- A glowing red stripe runs round each armhole of a robot's torso. This piece is half of one stripe: right side, on the back shell. Turned about, it also serves the left side of the chest.
- Datum: the torso's axis, heights from the hip plate.
- Shoulder cap: its edge lies 117 mm out from the axis. It is an upright oval, 58 mm half depth and 73 mm half height, centred 306 mm up. The stripe continues its outline.
- Torso shell: half width 111 mm at 225 mm up, 111.5 from 285 to 355, 110 at 370 and 105 at 379. Half depth is 107.5, 103, 99 and 96 mm at 285, 355, 370 and 379.
- The back shell is taken off for service without the chest; their seam is in the oval's middle plane.
- A red LED ring, 84 mm across and 0.5 W, shines inside the cap.
- No load. 200 a year.

The stripe must pass light, so it is printed in red resin and left unpainted. Its inner edge is where an oval tube meets a shell that curves both ways, a line that printing follows without a tool.

The section is simple: a wall 3 mm thick on the cap's own oval, so cap and stripe read as one surface. It runs from the shell out to 116.7 mm, 0.3 mm short of the cap, which can then be fitted without rubbing. At the shell it leaves 0.2 mm for glue. The stripe is only 5 to 6 mm wide at the bottom and grows toward the top, where the shell falls away.

It ends 0.3 mm behind the middle plane. With the other half that makes a 0.6 mm seam, and each half comes off with its own shell. The tube is open inside, so the LED ring's light reaches its inner face.

The part in build123d (millimetres):

```python
"""Shoulder light right."""

import math
from bisect import bisect
from functools import cache
from itertools import accumulate
from build123d import *

RIGHT = (-1, 0, 0)
SEAM = 0.6
BOND = 0.2
DRAFT = 1.5
TORSO = tuple((z, -a, a, b, n) for z, a, b, n in (
    (-29, 123, 66, 3.5), (-19, 125, 72, 3.5), (5, 126, 82, 3.5), (45, 121, 89, 3.7), (105, 112, 94, 4), (165, 110, 98, 4), (225, 111, 104, 4), (285, 111.5, 107.5, 4),
    (330, 111.5, 106, 3.8), (355, 111.5, 103, 3.3), (370, 110, 99, 2.7), (379, 105, 96, 2.3), (384, 96, 92, 2.05), (388, 84, 84, 2), (392, 70, 70, 2)))
YOKE_LINE = 385
STRIPE_X = 117
STRIPE = (306, 58, 73)
PACK_Y = 135


def block(xs, ys, zs, mode=Mode.ADD):
    """A box between two values on each axis."""
    with Locations(tuple(sum(span) / 2 for span in (xs, ys, zs))):
        Box(*(abs(b - a) for a, b in (xs, ys, zs)), mode=mode)


def smooth(rows):
    """More rows between the given ones, on curves through them."""
    steps = [math.hypot(b[0] - a[0], max(abs(v - u) for u, v in zip(a[1:4], b[1:4]))) for a, b in zip(rows, rows[1:])]
    rates = [[(v - u) / h for u, v in zip(a, b)] for a, b, h in zip(rows, rows[1:], steps)]
    slopes = [rates[0], *([(p * k + q * h) / (h + k) for p, q in zip(a, b)] for a, b, h, k in zip(rates, rates[1:], steps, steps[1:])), rates[-1]]
    middles = [[(u + v) / 2 + h * (p - q) / 8 for u, v, p, q in zip(a, b, m, n)] for a, b, m, n, h in zip(rows, rows[1:], slopes, slopes[1:], steps)]
    return [row for two in zip(rows, middles) for row in two] + [rows[-1]]


def arch(z, x0, x1, depth, n, count=20):
    """Points along half a section, from x1 on the parting over its depth in y to x0; it leans in by the draft."""
    middle, half, lean = (x0 + x1) / 2, (x1 - x0) / 2, abs(depth) * math.tan(math.radians(DRAFT))
    turns = [k * math.pi / 720 for k in range(721)]
    rise = [math.sin(t) ** (2 / n) if 0 < k < 720 else 0 for k, t in enumerate(turns)]
    fine = [(middle + (half - lean * r) * math.copysign(abs(math.cos(t)) ** (2 / n), math.cos(t)), depth * r, z) for t, r in zip(turns, rise)]
    run = [0, *accumulate(math.dist(a, b) for a, b in zip(fine, fine[1:]))]
    spots = [(bisect(run, s := run[-1] * k / count) - 1, s) for k in range(1, count)]
    return [Vector(fine[0]), *(Vector(fine[i]) + (Vector(fine[i + 1]) - Vector(fine[i])) * ((s - run[i]) / (run[i + 1] - run[i])) for i, s in spots), Vector(fine[-1])]


def tangents(points):
    chords = [b - a for a, b in zip(points, points[1:])]
    return [chords[0], *(a * (b.length / a.length) + b * (a.length / b.length) for a, b in zip(chords, chords[1:])), chords[-1]]


@cache
def half_body(rows, wall=0.0, section_of=arch):
    """One half of a body along z, through rows (z, x0, x1, depth, fullness). With a wall: the room in it (or, if negative, a coat over it), reaching 1 past the parting."""
    grid, side = [section_of(*row) for row in smooth(rows)], math.copysign(1, rows[0][3])
    if wall:
        rising = list(zip(*(tangents(column) for column in zip(*grid))))
        grid = [[p - a.cross(b).normalized() * side * wall for p, a, b in zip(ring, tangents(ring), up)] for ring, up in zip(grid, rising)]
        grid = [[Vector(p.X, p.Y if 0 < k < len(ring) - 1 else -side, p.Z if 0 < i < len(grid) - 1 else ring[0].Z) for k, p in enumerate(ring)] for i, ring in enumerate(grid)]
    return Solid.make_loft([Wire([Edge.make_spline(ring, parameters=list(range(len(ring)))), Edge.make_line(ring[-1], ring[0])]) for ring in grid])


def oval(x, shape, inset=0.0):
    """An oval round the shoulder, across x."""
    z, depth, height = shape
    return Plane.YZ.offset(x) * Pos(0, z) * Face(Wire([Edge.make_ellipse(depth - inset, height - inset)]))


@cache
def make_shoulder_light_left():
    """Half of the glowing red stripe round the armhole; it comes off with its shell. Left on the back."""
    with BuildPart() as part:
        extrude(oval(STRIPE_X, STRIPE), 30, RIGHT)
        extrude(oval(STRIPE_X, STRIPE, 3), 30, RIGHT, mode=Mode.SUBTRACT)
        block((0, STRIPE_X - SEAM / 2), (SEAM / 2, PACK_Y), (0, YOKE_LINE), Mode.INTERSECT)
        add(half_body(TORSO, -BOND), mode=Mode.SUBTRACT)
    return part.part


shape = make_shoulder_light_left()
about = Plane.YZ

with BuildPart() as part:
    mirror(shape, about)

result = part.part
```
